Inside a robot joint, leads must pass through a hollow motor shaft that spins round them at 3000 rpm. This part shields them. It turns with the joint's output, at most 30 rpm, and carries that motion up to an encoder.

Measured from its lower end:
- 0 to 5 mm: bonded into an 8.04 mm hole in the output flange.
- 5 to 7.3 mm: an O-ring, 8 × 1.8 mm, seals on it.
- Above that it passes an 8.4 mm bore, then the shaft's 9 mm bore.
- 80.8 to 83.8 mm: a lip seal for 8 mm, turning with the shaft, keeps grease down.
- 84.3 to 87.8 mm: a ball bearing of 8 mm bore.
- From 88.7 mm: the encoder ring, 8.02 mm bore, held by a set screw; its lid rests on the end at 91.6 mm.

A nylon grommet with a 0.3 mm wall is pressed into each end. Two finished leads are drawn through: one 3 mm thick with a plug of 5 × 3 mm, and one 2 mm thick with a plug of 3.5 × 2 mm. We build 8,000 a year.

Seal and bearing set the outside at 8 mm, so the open question is the bore. A 5 × 3 mm plug measures √(25 + 9) = 5.8 mm across its corners and needs a 6 mm passage. It must go first. The smaller plug then passes beside the 3 mm lead: its outer corners lie √(1.75² + 2²) = 2.7 mm from the axis, within the passage's 3 mm. With the grommet's wall that makes a 6.6 mm barrel, pressed into a 6.5 mm bore. The tube's wall is then 0.75 mm, ample for a part that carries only the drag of seal and bearing.

It is turned from stainless steel 420 and hardened to 45 to 50 HRC before grinding. The seal's lip rubs at π × 8 mm × 50 a second = 1.3 m/s, and for that the more common 304 is too soft: annealed it has less than 20 HRC, where a lip seal's track should have about 45, and heat can't harden it, so the lip would wear a groove and let grease up. Hardened 420 needs no coating that could wear through, and the set screw still holds the encoder ring, which carries no load. The outside is ground over its whole length, which gives the lip a smooth track and serves bearing, encoder and glue joint with one size.

The length is 91.6 mm. Chamfers of 0.3 mm outside let either end enter the seal without cutting its lip; 0.15 mm inside leads the grommets in.

The part in OpenSCAD (millimetres):

```openscad
// Large wire tube.

$fn = 96;

WEB_RELIEF = 0.8;
DIAPHRAGM = 0.3;
BOSS_STEP = 0.2;
FLEX_GAP = 0.5;
WEAR_WIDTH = 2;
PRELOAD = 0.6;  // room for the wave washer under the front bearing
TUBE_OUTSIDE = 8;
TUBE_BORE = 6.5;
TUBE_SEAT = 3;
CARRIER = 4;
ENCODER_TOP = 12.5;
HUB_LID = 0.5;

front_bearing_width = 5;
shaft_seal_width = 3;

gear_length = 29;  // from the boss to the circular spline's far face
boss_width = 3;  // of the flexspline

face = 56;  // port axis to the output face
rollers = 12;  // width of the output bearing
stack = 18;

z_rollers = -face + WEAR_WIDTH + 0.5;
z_race = z_rollers + rollers;
z_cup = z_race + FLEX_GAP + DIAPHRAGM + BOSS_STEP - boss_width;
z_ring = z_cup + gear_length;
z_web = z_ring + WEB_RELIEF;
z_preload = z_web + shaft_seal_width + 0.6;
z_front = z_preload + PRELOAD;
z_hub = z_front + front_bearing_width;
z_stack = z_hub + 0.6;
z_seat = z_stack + stack + 5;
z_deck = z_seat + CARRIER;

length = z_deck + ENCODER_TOP - HUB_LID - z_rollers + TUBE_SEAT;
bore_chamfer = 0.15;
outside_chamfer = 0.3;

module wire_tube_section() {
    bore = TUBE_BORE / 2;
    r = TUBE_OUTSIDE / 2;
    polygon([
        [bore + bore_chamfer, 0],
        [r - outside_chamfer, 0],
        [r, outside_chamfer],
        [r, length - outside_chamfer],
        [r - outside_chamfer, length],
        [bore + bore_chamfer, length],
        [bore, length - bore_chamfer],
        [bore, bore_chamfer]
    ]);
}

// keeps the wires off the motor shaft, and turns the output encoder; stainless steel 420, hardened to 45 to 50 HRC, then ground outside
module tube() {
    rotate_extrude() wire_tube_section();
}

tube();
```
